This housing joins a pool cleaner's foot to two tubes and holds the valve that shuts them in turn. Datum: 40 mm above the floor on the foot's axis; z runs up the tubes, 45° rearward, x square to it, rearward and down.

- Tubes: 32 mm PVC, at x = ±21.5, ends at z = 100.
- Valve: a loose wedge, nose radius 4 at z = 80, base 50 mm from the nose's centre, flanks ±14°, 32.4 wide at the nose and 33.5 at the base. It rocks 20°; its flanks stop at 17° forward and 31° rearward.
- Foot: a level ABS plate 31.5 above the floor, between guides 40.2 apart and stops 42.3 before and 40.2 behind the foot's axis. Its opening is 72 long and 34.4 wide. Two rails rise through it to 50.6 from the nose's centre, and keep the wedge from dropping out.
- Deflector ring: a U-shaped lip 2.8 thick, inner radius 18.85, round the front tube from z = 111.4, pushed on from the front.
- Two barbed band ends, 11 × 6: inner faces at x = −42.5, z = 100.8 and x = 40.6, z = 52.
- Wing cover: two horns 40.3 apart, 2.2 thick. Their tops rise rearward, from 84 above the floor at 14 behind the foot's axis to 97 at 54 behind it.

Pressure pulses reach 1 bar; ring and bands each pull 20 N. Yearly need: 30,000.

One ABS moulding holds all these places true to each other, and ABS takes solvent cement at the plate and the tubes. The tubes are PVC, so their joints need a cement made for PVC in ABS. Two mould halves part on the middle plane. One slide forms the tube sockets from above, the other the valve chamber from below, so every slot is open along the tubes.

The chamber is a V with a round apex, 0.1 mm larger than the wedge's nose, and 0.4 mm of play at each side. Each wall of the V is both seat and stop. A square window, about 29 mm wide, leads through it into a tube and leaves narrow ledges for the wedge to land on. Beyond 46 mm from the nose the wall steps back 0.8 mm, so water gets under the wedge's tip and helps it off.

The sockets are 24 mm deep and 32.1 mm in bore, with walls of about 2.5 mm. Three ribs form each band's clip, with lips for the barbs. A ledge and a U-shaped rib, 2.9 mm apart, take the ring's lip. Small barbs on the sides hold the horns.

The model, in CadQuery:

```python
"""Main body."""

import math
import cadquery as cq

LEAN = 45
TREAD = 4                           # from the floor up to the foot's origin
AXIS_HEIGHT = 36                    # where the line between the tubes crosses the foot's axis
FOOT = cq.Location((0, 0, TREAD))
LEANING = FOOT * cq.Location((0, 0, AXIS_HEIGHT), (0, 1, 0), LEAN)
UPRIGHT = LEANING.inverse * FOOT
WALL = 2.5
THIN_WALL = 2
DRAFT = 1
BORE_DRAFT = 0.6
PLAY = 0.2
LEAD_IN = 0.6
CLIP_BARB = 0.8
DECK_Z = 27.5
FLAPPER_Z = 80
FLAPPER_NOSE_R = 4
FLAPPER_HALF_WIDTH = 16.2
FRONT_SEAT, REAR_SEAT = -17, 31                     # from the tubes' line
SEAT_PLAY, SIDE_PLAY = 0.1, 0.4
SEAT_LENGTH, SEAT_RELIEF = 46, 0.8                  # from the nose; beyond it the wall steps back, and the water gets under the flapper's tip
TUBE_D = 32
TUBE_PITCH = 43
TUBE_Z = 100
TUBE_X = TUBE_PITCH / 2
SOCKET_R, SOCKET_BORE_R = 18.7, TUBE_D / 2 + 0.05
BODY_TOP = 124
CHAMBER_X = (-20, 31)
BOX_HALF_WIDTH, BOX_WALL, BOX_ROUND = 20, 2.8, 4
PORT_R, DUCT_R = 14.7, 17.6
SILL_Z, DUCT_BEND_Z, DUCT_BEND_R = (39.5, 45.2), 97, 125            # the front and rear sills, and the front duct's bend
FRONT_DUCT_Z = SILL_Z[0] - 3
WINDOW_X, WINDOW_HALF_WIDTH, WINDOW_ROUND, WINDOW_TOP = (6, 16.5), 14.7, 3, FLAPPER_Z + FLAPPER_NOSE_R
APEX_LIP_Z, WEB_Z = 79, 46                          # the lower edges of the nose's pocket and of the wall over both windows
PANEL_X, PANEL_HALF_WIDTH, PANEL_Z = (-15, 12.5), 17.8, 76.5
LOWER_GILL = [(8, 33.5, 21), (22, 35.5, 27), (35, 41, 30), (46, 52, 28), (55, 66, 21)]    # upright x, z, and reach to the side
HEEL_GILL = [(33, 31.5, 21), (41, 33, 25), (48, 36, 26), (52, 40, 21)]
KEEL, KEEL_THICK = [(-40.4, 91), (-30.5, 9)], 3.4
FRONT_LEDGE_AT, FRONT_LEDGE, FRONT_LEDGE_ARC = 15.6, (1.8, 21), 29
CLIP_RIB, CLIP_PITCH = 2.8, 9
CLIP_ROOT, CLIP_TIP_Y = (6, 20.2), 10               # out from the tube's centre, and half width; half width at the tip
CLIP_FLOOR, CLIP_POCKET = 19.1, 3.4                 # the slot's floor, out from the tube's centre; from there to the lips
ARM_CLIP_FLOOR = 21                                 # for the arm, the front band, which must pass the ring's hub
ARM_CLIP_Z, ARM_CLIP_TIP = (100.8, 11), (27.5, 25.6)            # the middle rib and the ribs' reach; the second of each pair is for another part, at the tubes' upper end
STRAP_CLIP_Z, STRAP_CLIP_TIP = (52, 15.5), (29.5, 27)
CLIP_LENGTH = 2 * CLIP_PITCH + CLIP_RIB + 2 * PLAY
END_WIDTH = 11
WING_WALL = 2.2
COWL = [(-100.5, 4, 10, 3, 4, 0), (-99.5, 11, 19, 9, 12, 0), (-96.5, 18, 28, 15, 20, 0), (-92, 23.5, 35.5, 20, 27, 0), (-85, 28.5, 42.5, 24, 32, 0),
        (-73, 34, 49.5, 28, 36, 0), (-55, 35, 56.5, 25, 32, 0), (-35, 31, 63.5, 13, 14, 1.5), (-10, 29, 71.5, 5, 5, 4.5), (15, 28.5, 80, 4, 4, 5),
        (40, 27.5, 88.5, 4, 4, 5), (65, 25, 97, 4, 4, 5)]     # the wing cover, upright: x, half width, top, the shoulder's width and height, the deck's dip
SLOT_HALF_WIDTH = BOX_HALF_WIDTH + 0.15
WING_CATCH_X, WING_LEDGE_X = (14, 38), (42, 54)
RING_Z = 111.4
HUB_WALL = 3
RING_LIP, LIP_PLAY = 2.8, 0.1                       # the lip runs between the body's ledge and its U clip
U_CLIP_R = 21.2
U_CLIP_LEG = 11.5
HUB_LEG = 15
HUB_R_OUT = U_CLIP_R + 0.15 + HUB_WALL
LOOP_HALF_WIDTH = 8.3
LOW = (True, True, False)
FAR = 400


def slope(degrees):
    return math.tan(math.radians(degrees))


def polar(radius, degrees):
    return cq.Vector(radius * math.cos(math.radians(degrees)), radius * math.sin(math.radians(degrees)))


def placed(part, location):
    return cq.Workplane(obj=part.val().moved(location))


def turned(*points):
    """A solid of revolution about z, from its (radius, z) corners."""
    return cq.Workplane("XZ").polyline(points).close().revolve(360, (0, 0, 0), (0, 1, 0))


def both_sides(part):
    return [part, part.mirror("XZ")]


def above(z):
    """All that lies over this height."""
    return cq.Workplane(origin=(0, 0, z)).box(FAR, FAR, FAR, centered=LOW)


def chamber_width(half, top, bottom):
    """The room between the chamber's side walls, which open downward."""
    wide = half + (top - bottom) * slope(BORE_DRAFT)
    return (
        cq.Workplane("YZ", origin=(-FAR / 2, 0, 0))
        .polyline([(-half, top), (-wide, bottom), (wide, bottom), (half, top)]).close()
        .extrude(FAR)
    )


def vee_outline(wall, relief=0, bottom=-70):
    """The valve chamber from the side: a round apex, the two seats, and the duct down to the foot."""
    r, centre = FLAPPER_NOSE_R + SEAT_PLAY + wall, cq.Vector(0, FLAPPER_Z)
    sides = []
    for side, seat, x in zip((-1, 1), (FRONT_SEAT, REAR_SEAT), CHAMBER_X):
        end, way, x = centre + polar(side * r, seat), polar(1, seat - 90), x + side * wall
        back = polar(side * relief, seat)
        step = [end + way * SEAT_LENGTH, end + way * SEAT_LENGTH + back] if relief else []
        knee = end + back + way * ((x - end.x - back.x) / way.x)
        foot = cq.Vector(x + side * (knee.y - bottom) * slope(BORE_DRAFT), bottom)
        sides.append([end, *step, knee, foot])
    front, rear = sides
    return (
        cq.Workplane("XZ")
        .polyline(front[::-1])
        .threePointArc(centre + cq.Vector(0, r), rear[0])
        .polyline(rear[1:], includeCurrent=True)
        .close()
    )


def body_chamber():
    chamber = (
        vee_outline(0, SEAT_RELIEF).extrude(BOX_HALF_WIDTH).mirror("XZ", union=True)
        .intersect(chamber_width(FLAPPER_HALF_WIDTH + SIDE_PLAY, FLAPPER_Z + FLAPPER_NOSE_R + 1, -FLAPPER_Z))
    )
    # a square window rises through each seat into its duct
    window = (
        cq.Workplane(origin=(sum(WINDOW_X) / 2, 0, SILL_Z[0]))
        .placeSketch(cq.Sketch().rect(WINDOW_X[1] - WINDOW_X[0], 2 * WINDOW_HALF_WIDTH).vertices().fillet(WINDOW_ROUND))
        .extrude(WINDOW_TOP - SILL_Z[0], taper=BORE_DRAFT)
    )
    # the nose's pocket ends in two blunt lips
    nose = (
        cq.Workplane(origin=(0, 0, SILL_Z[0]))
        .rect(sum(WINDOW_X), 2 * WINDOW_HALF_WIDTH)
        .extrude(APEX_LIP_Z - SILL_Z[0], taper=BORE_DRAFT)
    )
    return chamber.union(window).union(window.mirror("YZ")).union(nose)


def duct_bend(section, angle=45):
    """A section about a tube's centre, led down from its height on the bend that the front duct makes toward the rear."""
    return section.revolve(angle, (DUCT_BEND_R, 0, 0), (DUCT_BEND_R, -1, 0))


def duct_room(radius, x, top):
    """What a duct stays within: straight above this height, and bent below."""
    start = (x, 0, top)
    return (
        cq.Workplane(origin=start).box(TUBE_PITCH, TUBE_PITCH, TUBE_PITCH, centered=LOW)
        .union(duct_bend(cq.Workplane(origin=start).circle(radius)))
    )


def tube_socket(port_r, depth, port_depth):
    """A cemented socket for 32 mm pipe, z = 0 at its shoulder, with the port below it."""
    mouth = SOCKET_BORE_R + depth * slope(BORE_DRAFT)
    return turned((0, -port_depth), (port_r - port_depth * slope(BORE_DRAFT), -port_depth), (port_r, 0), (SOCKET_BORE_R, 0),
                  (mouth, depth - LEAD_IN), (mouth + LEAD_IN, depth), (mouth + LEAD_IN, depth + 1), (0, depth + 1))


def waist(half_width):
    """The outline of the pocket that keeps the walls even between two sockets."""
    r = SOCKET_R - 0.1
    x, y = TUBE_X - math.sqrt(r ** 2 - half_width ** 2), half_width
    return (
        cq.Sketch()
        .segment((-x, -y), (x, -y))
        .arc((x, -y), (TUBE_X - r, 0), (x, y))
        .segment((x, y), (-x, y))
        .arc((-x, y), (r - TUBE_X, 0), (-x, -y))
        .assemble()
        .reset().vertices().fillet(1.2)
    )


def body_ports():
    """Both sockets with their ports, and the pocket between them."""
    ports = (
        cq.Workplane(cq.Plane((0, 0, BODY_TOP + 1), (1, 0, 0), (0, 0, -1)))
        .placeSketch(waist(PANEL_HALF_WIDTH - WALL + 0.2))
        .extrude(BODY_TOP + 1 - WINDOW_TOP - WALL, taper=BORE_DRAFT)
    )
    for x, sill in zip((-TUBE_X, TUBE_X), SILL_Z):
        socket = tube_socket(PORT_R, BODY_TOP - TUBE_Z, TUBE_Z - sill).translate((x, 0, TUBE_Z))
        if x < 0:
            socket = socket.intersect(duct_room(PORT_R + 0.2, x, DUCT_BEND_Z))
        ports = ports.union(socket)
    return ports


def clip_ribs(middle, tip_x):
    """The three ribs of a clip on a tube's socket or duct, pointing along x from the tube's centre and fading out at its sides."""
    root_x, root_y = CLIP_ROOT
    side = [(-root_x, SOCKET_R - 1.5), (root_x, root_y), (tip_x, CLIP_TIP_Y)]
    plan = (
        cq.Workplane(origin=(0, 0, middle - CLIP_LENGTH))
        .polyline([(x, -y) for x, y in side] + side[::-1]).close()
        .extrude(2 * CLIP_LENGTH)
        .edges("|Z").filter(lambda e: abs(e.Center().x - root_x) < 0.1).fillet(12)
        .edges("|Z and >X").fillet(2)
    )
    return (
        cq.Workplane("XZ")
        .center(tip_x / 2, middle)
        .rarray(1, CLIP_PITCH, 1, 3)
        .rect(2 * tip_x, CLIP_RIB)
        .extrude(SOCKET_R + 2, taper=BORE_DRAFT)
        .mirror("XZ", union=True)
        .intersect(plan)
    )


def clip_slot(floor, tip, bottom, top):
    """The way of a band's end through a clip's ribs: a pocket for the barbs, two lips that guide the end, and their lead-in."""
    mouth, lips = END_WIDTH / 2 + 0.1, floor + CLIP_POCKET
    pocket = mouth + CLIP_BARB + 0.1
    side = [(floor, pocket), (lips, pocket), (lips, mouth), (tip - 1.5, mouth), (tip + 1.5, mouth + 1.2)]
    return (
        cq.Workplane(origin=(0, 0, bottom))
        .polyline([(x, -y) for x, y in side] + side[::-1]).close()
        .extrude(top - bottom)
    )


FRONT_TUBE, REAR_TUBE = cq.Location((-TUBE_X, 0, 0), (0, 0, 1), 180), cq.Location((TUBE_X, 0, 0))        # x points out from the tube's centre


def body_strap_slot():
    return placed(clip_slot(CLIP_FLOOR, STRAP_CLIP_TIP[0], 0, STRAP_CLIP_Z[0] + CLIP_LENGTH / 2 + 1), REAR_TUBE)


def body_arm_slot():
    """The slot of the arm's clip, and the gap in the U clip over it."""
    gap = (
        cq.Workplane(origin=(CLIP_FLOOR, 0, RING_Z + 1))
        .box(ARM_CLIP_TIP[0] + 1.5 - CLIP_FLOOR, 2 * LOOP_HALF_WIDTH, BODY_TOP - RING_Z, centered=(False, True, False))
    )
    slot = clip_slot(ARM_CLIP_FLOOR, ARM_CLIP_TIP[0], ARM_CLIP_Z[0] - CLIP_LENGTH / 2 - 1, RING_Z + 1).union(gap)
    return placed(slot, FRONT_TUBE)


def below_deck():
    """All that lies under the bottom plate's top face, as the body sees it."""
    return placed(above(DECK_Z - FAR), UPRIGHT)


def deck_height(x):
    """The top of the cowl, where it runs straight back to the horns."""
    (x0, _, z0, *_), (x1, _, z1, *_) = COWL[-4], COWL[-1]
    return z0 + (z1 - z0) * (x - x0) / (x1 - x0)


def body_gill(rows, root):
    path = cq.Edge.makeSpline([cq.Vector(x, 0, z) for x, z, _ in rows], parameters=[float(i) for i in range(len(rows))], scale=False)
    sections = []
    for i, (x, z, reach) in enumerate(rows):
        plane = cq.Plane((x, 0, z), (0, 1, 0), path.tangentAt(float(i), mode="parameter"))
        corners = [(root, -WALL / 2), (reach, -0.7), (reach, 0.7), (root, WALL / 2)]
        sections.append(cq.Wire.makePolygon([plane.toWorldCoords(p) for p in corners], close=True))
    return placed(cq.Workplane(obj=cq.Solid.makeLoft(sections)), UPRIGHT)


def deck_rail(span, lift, *section):
    """A rail on the body's side that runs with the cowl's deck, this far above its top."""
    start, end = (cq.Vector(x, 0, deck_height(x) + lift) for x in span)
    rail = (
        cq.Workplane(cq.Plane(start, (0, 1, 0), end - start))
        .polyline(section).close()
        .extrude((end - start).Length)
    )
    return placed(rail, UPRIGHT)


def ring_rail(z, radius, leg):
    """A U-shaped rib round the front socket. It has its full thickness where the ring's lip begins, beside the arm."""
    return (
        cq.Workplane("XZ")
        .center(0, z + CLIP_RIB / 2)
        .rect(4 * radius, CLIP_RIB + 2 * LOOP_HALF_WIDTH * slope(BORE_DRAFT))
        .extrude(radius + 1, taper=BORE_DRAFT)
        .mirror("XZ", union=True)
        .intersect(u_outline(radius, leg, z - 1).extrude(CLIP_RIB + 2))
        .translate((-TUBE_X, 0, 0))
    )


def u_outline(radius, leg, z):
    """Round toward -x, with straight sides to x = leg."""
    return (
        cq.Workplane(origin=(0, 0, z))
        .moveTo(0, radius)
        .threePointArc((-radius, 0), (0, -radius))
        .lineTo(leg, -radius)
        .lineTo(leg, radius)
        .close()
    )


def body_skin():
    box = (
        vee_outline(BOX_WALL + 0.3).extrude(BOX_HALF_WIDTH, taper=DRAFT).mirror("XZ", union=True)
        .faces("<Y or >Y").edges("not <Z").fillet(BOX_ROUND)
    )
    front_duct = (
        cq.Workplane(origin=(-TUBE_X, 0, FRONT_DUCT_Z)).circle(DUCT_R).extrude(TUBE_Z - FRONT_DUCT_Z)
        .intersect(duct_room(DUCT_R + 0.2, -TUBE_X, DUCT_BEND_Z))
    )
    rear_duct = turned(
        (0, SILL_Z[1] - WALL - 1), (DUCT_R - 2, SILL_Z[1] - WALL), (DUCT_R, SILL_Z[1] - 0.5), (DUCT_R, TUBE_Z), (0, TUBE_Z)
    ).translate((TUBE_X, 0, 0))
    skin = box.union(front_duct).union(rear_duct)
    socket = turned((0, TUBE_Z - 3), (DUCT_R - 1.5, TUBE_Z - 3), (SOCKET_R, TUBE_Z - 0.5), (SOCKET_R, BODY_TOP + 2), (0, BODY_TOP + 2))
    for x in (-TUBE_X, TUBE_X):
        skin = skin.union(socket.translate((x, 0, 0)))
    # the side panels between the ducts
    panels = (
        cq.Workplane("XZ")
        .moveTo(sum(PANEL_X) / 2, PANEL_Z)
        .rect(PANEL_X[1] - PANEL_X[0], BODY_TOP - PANEL_Z + 1, centered=(True, False))
        .extrude(PANEL_HALF_WIDTH, taper=DRAFT)
        .mirror("XZ", union=True)
    )
    # under them a web closes the windows' sides, and runs out into both ducts
    web = (
        cq.Workplane("XZ")
        .moveTo(0, WEB_Z)
        .rect(2 * (WINDOW_X[1] + WALL), WINDOW_TOP + WALL - WEB_Z, centered=(True, False))
        .extrude(WINDOW_HALF_WIDTH + WALL, taper=DRAFT)
        .mirror("XZ", union=True)
    )
    # a keel and two ledges run down the front
    keel = (
        cq.Workplane("XZ")
        .polyline([*KEEL, (CHAMBER_X[0], KEEL[1][1]), (CHAMBER_X[0], KEEL[0][1])]).close()
        .extrude(KEEL_THICK / 2)
        .mirror("XZ", union=True)
    )
    ledges = duct_bend(
        cq.Workplane(origin=(-TUBE_X, 0, DUCT_BEND_Z)).moveTo(-FRONT_LEDGE_AT, 0).rect(*FRONT_LEDGE), FRONT_LEDGE_ARC
    ).cut(above(ARM_CLIP_Z[0] - CLIP_PITCH))
    skin = (
        skin.union(panels).union(web).union(keel).union(ledges)
        .union(placed(clip_ribs(ARM_CLIP_Z[0], ARM_CLIP_TIP[0]), FRONT_TUBE))
        .union(placed(clip_ribs(STRAP_CLIP_Z[0], STRAP_CLIP_TIP[0]), REAR_TUBE))
        # the ledge that the ring's hub stands on, and the U clip over its lip
        .union(ring_rail(RING_Z - CLIP_RIB, HUB_R_OUT - 1, HUB_LEG))
        .union(ring_rail(RING_Z + RING_LIP + LIP_PLAY, U_CLIP_R, U_CLIP_LEG))
    )
    # each horn of the wings snaps under a barb, and lies over a ledge
    barb, ledge = SLOT_HALF_WIDTH + CLIP_BARB, SLOT_HALF_WIDTH + THIN_WALL
    for part in (
        body_gill(LOWER_GILL, PORT_R + 1),
        body_gill(HEEL_GILL, 0),
        deck_rail(WING_CATCH_X, 0.1, (8, -0.3), (barb, 0), (barb, 0.6), (BOX_HALF_WIDTH - 0.5, WALL), (8, WALL + 0.3)),
        deck_rail(WING_LEDGE_X, -WING_WALL - 0.5, (DUCT_R, -THIN_WALL), (ledge, 0.3 - THIN_WALL), (ledge, -0.1), (DUCT_R, 0)),
    ):
        for side in both_sides(part):
            skin = skin.union(side)
    return skin.cut(above(BODY_TOP))


body = body_skin()
for room in (below_deck(), body_chamber(), body_ports(), body_strap_slot(), body_arm_slot()):
    body = body.cut(room)

result = body
```
